Carries two batteries, each 181 x 167 x 77 mm and 6.2 kg, side by side under an outdoor cart, and slides out to its right. One a year. Datum: x from the centreline (right negative), y from the front seam, z from the ground, mm.
- Runs on tape at z 72.5, between guides at y 95 and 272.
- Stops on a rail's outer face, x −183, z 208 to 238, with thumb-screw threads M6 at y 130 and 240, z 223.
- Passes under a strip 22 wide at y 185.5, underside z 203, and a catch pin down to z 197.
- Terminals face the rear, 55 above the batteries' base, and stay open.
- Power plug on the left face, x 185: y 236, z 180, body 26 x 14, M4 44 apart.
- A lifting bar over the batteries takes M4 screws at both ends, y 177.5 and 193.5, z 179.5.
- Pull handle: M4, 96 apart.

The drawer is a tray with four walls of different heights, which suits one laser-cut blank of 2 mm 5052, an alloy that folds without cracking. It is 370 x 175 mm outside, with 1 mm of play to each guide. Inside it leaves 4 mm each way for foam packing.

Each wall is as high as its job. The right one reaches z 235, stops on the rail and takes the thumb screws. A 44 mm notch lets it pass round the strip. The left one ends at z 194, 3 mm under the catch pin, and holds the plug. The front one is level with the batteries' tops. The rear one is only 24 mm high, so the terminals stay open.

Lifted by the bar, the floor hangs between the end walls. The batteries' 122 N over 366 mm give 5.6 N m. Half of that in the rear wall alone is about 15 MPa. The corners stay open, and the low walls are folded first.

The model, in CadQuery:

```python
"""Battery drawer. Slides out to the right, with the cart on its wheels. Its tall right wall, notched for the guide, stops on the rail, where two thumb screws hold it; the left one has the plug."""

import cadquery as cq

WALL = 3  # of the cart's ABS shell, from which the rail's height follows; the drawer's own sheet is BOX_T
BAND_TOP = 271
HANDLE_PITCH = 96
PROFILE = 30
HALF = PROFILE / 2
RAIL_X = 168
CROSS_Z = BAND_TOP - WALL - HALF
RAIL_Z = CROSS_Z - PROFILE
UNDER_Z = RAIL_Z - HALF
BATTERY = (181, 167, 77)
BOX_FRONT = 95
BOX_LOW = 70
BOX_T = 2
BOX_MOUTH = -280
DRAWER_PLAY = 1
DRAWER_LEDGE = 24
TAPE = (RAIL_X + HALF - BOX_MOUTH, 25, 0.5)
THUMB_SCREW_Y, PAD_T = (130, 240), 7
GUIDE_W = 22
GUIDE_T = 5
PLUNGER_PIN = 6
PLUG_AT = (236, 180)
PLUG_BOSS = (26, 14, 10)
PLUG_PITCH = 44
SIDES = (1, -1)
CLEAR = {3: 3.4, 4: 4.5, 5: 5.5, 6: 6.6, 8: 9}


def bent(plane, left, right, low, left_top, right_top, t):
    """The section of a sheet bent up at both ends, from the lines of its outer faces."""
    return (
        plane.moveTo(left, left_top)
        .lineTo(left, low + 2 * t)
        .tangentArcPoint((2 * t, -2 * t))
        .lineTo(right - 2 * t, low)
        .tangentArcPoint((2 * t, 2 * t))
        .lineTo(right, right_top)
        .lineTo(right - t, right_top)
        .lineTo(right - t, low + 2 * t)
        .tangentArcPoint((-t, -t))
        .lineTo(left + 2 * t, low + t)
        .tangentArcPoint((-t, t))
        .lineTo(left + t, left_top)
        .close()
    )


def across(x0):
    """A workplane in (y, z)."""
    return cq.Workplane("YZ", origin=(x0, 0, 0))


def holes(points, x0, d, depth):
    return across(x0).pushPoints(points).circle(d / 2).extrude(depth)


DRAWER_HALF, DRAWER_FRONT, DRAWER_LOW = RAIL_X + HALF + BOX_T, BOX_FRONT + DRAWER_PLAY, BOX_LOW + BOX_T + TAPE[2]
DRAWER_REAR = DRAWER_FRONT + BATTERY[1] + 2 * BOX_T + 4
BATTERY_Y, BATTERY_TOP = DRAWER_REAR - BOX_T - BATTERY[1] / 2, DRAWER_LOW + BOX_T + BATTERY[2]
BAR_Z, GUIDE_Z = BATTERY_TOP + PAD_T, UNDER_Z - GUIDE_T
BAR_SCREWS = [(BATTERY_Y + s * 8, BAR_Z + 21) for s in SIDES]
DRAWER_TOP = GUIDE_Z - PLUNGER_PIN - 3
DRAWER_HANDLE = (BATTERY_Y, BATTERY_TOP + 9)
DRAWER_HANDLE_SCREWS = [(DRAWER_HANDLE[0] + s * HANDLE_PITCH / 2, DRAWER_HANDLE[1]) for s in SIDES]
PLUG_SCREWS = [(PLUG_AT[0] + s * PLUG_PITCH / 2, PLUG_AT[1]) for s in SIDES]

bend, half = 2 * BOX_T, DRAWER_HALF

side_y0, side_y1 = DRAWER_FRONT + bend + 2, DRAWER_REAR - bend - 2
sides = bent(
    cq.Workplane("XZ", origin=(0, side_y1, 0)), -half, half, DRAWER_LOW, RAIL_Z + 12, DRAWER_TOP, BOX_T
).extrude(side_y1 - side_y0)
ends = bent(
    across(bend + 2 - half), DRAWER_FRONT, DRAWER_REAR, DRAWER_LOW, BATTERY_TOP, DRAWER_LOW + DRAWER_LEDGE, BOX_T
).extrude(2 * (half - bend - 2))

notch = (
    across(-half)
    .center(BATTERY_Y, (DRAWER_TOP + CROSS_Z) / 2)
    .rect(2 * GUIDE_W, CROSS_Z - DRAWER_TOP)
    .extrude(BOX_T)
)
plug_cutout = (
    across(half - BOX_T)
    .center(*PLUG_AT)
    .rect(PLUG_BOSS[0] + 1, PLUG_BOSS[1] + 1)
    .extrude(BOX_T)
    .edges("|X")
    .fillet(2)
)

drawer = (
    sides.union(ends)
    .cut(notch)
    .edges("|X")
    .filter(lambda e: e.Center().z > DRAWER_TOP - 1)
    .fillet(6)
    .cut(holes([(y, RAIL_Z) for y in THUMB_SCREW_Y], -half, CLEAR[6], BOX_T))
    .cut(holes(DRAWER_HANDLE_SCREWS, -half, CLEAR[4], BOX_T))
    .cut(holes(BAR_SCREWS, -half, CLEAR[4], 2 * half))
    .cut(plug_cutout)
    .cut(holes(PLUG_SCREWS, half - BOX_T, CLEAR[4], BOX_T))
)

result = drawer
```
